- The user of a standing aid stands on this with both feet: 1,000 N.
- Datum: on the floor, midway between the base legs, at their front ends; distances run rearward.
- Legs: inner faces 348 apart, from 73 to 113 above the floor, steel.
- A cover strip ends 318 behind the datum, its underside at 113. The space below it must be closed toward the feet.
- Two bars, 20 square, will be welded underneath at 65 and 200 behind the datum, and must clear the floor by 20.
- The standing surface may be no higher than 60.
- Shoes, wet mopping, disinfectant.
- Needed: 100 a year.

The legs start 73 mm up and the step may be 60 at most, so the surface has to hang between them. One 2 mm sheet of S355 is laser cut and folded into a tray with its top at 50 mm; the bars below then clear the floor by 28.

The side walls rise to 105 mm, which laps the legs by 32 mm for the welds. The rear wall stands 320 to 322 mm behind the datum and ends 1 mm under the cover strip, so it closes the gap. Its upper part widens into ears that reach both legs and are welded too. The tray is thus held on three sides.

The front edge, 8 mm behind the leg ends, is left open and has a curved cut-out 189 wide and 45 deep. The bars carry the feet, so the sheet can stay thin.

After welding, the tray is painted together with the legs, which keeps it from rusting under wet mopping. A wet shoe could slip on smooth paint, though, so the standing surface gets a second, slip-resistant coat with fine grit in it. Paint and coat are both two-part polyurethane, which withstands the usual disinfectants; at up to 1 mm thick together, they bring the step to 51 mm at most, still under 60.

CAD program (CadQuery, mm):

```python
"""Footplate. x runs forward and z up from the floor; the brief's datum is at x = 830, y = 0, z = 0."""

import cadquery as cq

HALF = 274
LEG_W, LEG_H, LEG_TOP = 100, 40, 113
LEG_LOW = LEG_TOP - LEG_H
LEG_IN = HALF - LEG_W
FOOT_T, FOOT_R, FOOT_TOP, FOOT_X, FOOT_WALL_TOP = 2, 3, 50, (508, 822), 105
HEEL_R, HEEL_DEPTH = 122, 45

# Painted after welding, then a gritted coat on the standing surface; the two add up to 1 to FOOT_TOP
(x0, x1), low, bend = FOOT_X, FOOT_TOP - FOOT_T, FOOT_T + FOOT_R + 1
outer_r = FOOT_T + FOOT_R
flat = LEG_IN - outer_r
bend_top = low + outer_r

floor_and_sides = (
    cq.Workplane("YZ", origin=(x0 + bend, 0, 0))
    .moveTo(-LEG_IN, FOOT_WALL_TOP)
    .lineTo(-LEG_IN, bend_top)
    .tangentArcPoint((-flat, low), relative=False)
    .lineTo(flat, low)
    .tangentArcPoint((LEG_IN, bend_top), relative=False)
    .lineTo(LEG_IN, FOOT_WALL_TOP)
    .lineTo(LEG_IN - FOOT_T, FOOT_WALL_TOP)
    .lineTo(LEG_IN - FOOT_T, bend_top)
    .tangentArcPoint((flat, FOOT_TOP), relative=False)
    .lineTo(-flat, FOOT_TOP)
    .tangentArcPoint((-LEG_IN + FOOT_T, bend_top), relative=False)
    .lineTo(-LEG_IN + FOOT_T, FOOT_WALL_TOP)
    .close()
    .extrude(x1 - x0 - bend)
)

rear_wall = (
    cq.Workplane("XZ")
    .moveTo(x0, LEG_TOP - 1)
    .lineTo(x0, bend_top)
    .tangentArcPoint((x0 + outer_r, low), relative=False)
    .lineTo(x0 + 2 * bend, low)
    .lineTo(x0 + 2 * bend, FOOT_TOP)
    .lineTo(x0 + outer_r, FOOT_TOP)
    .tangentArcPoint((x0 + FOOT_T, bend_top), relative=False)
    .lineTo(x0 + FOOT_T, LEG_TOP - 1)
    .close()
    .extrude(LEG_IN - bend, both=True)
)

# the rear wall's ears are welded to the legs
ears = (
    cq.Workplane("XY", origin=(x0, 0, LEG_LOW))
    .box(FOOT_T, 2 * LEG_IN, LEG_TOP - 1 - LEG_LOW, centered=(False, True, False))
)

heel = (
    cq.Workplane("XY", origin=(x1 - HEEL_DEPTH + HEEL_R, 0, low))
    .circle(HEEL_R)
    .extrude(FOOT_T)
)

result = floor_and_sides.union(rear_wall).union(ears).cut(heel)
```
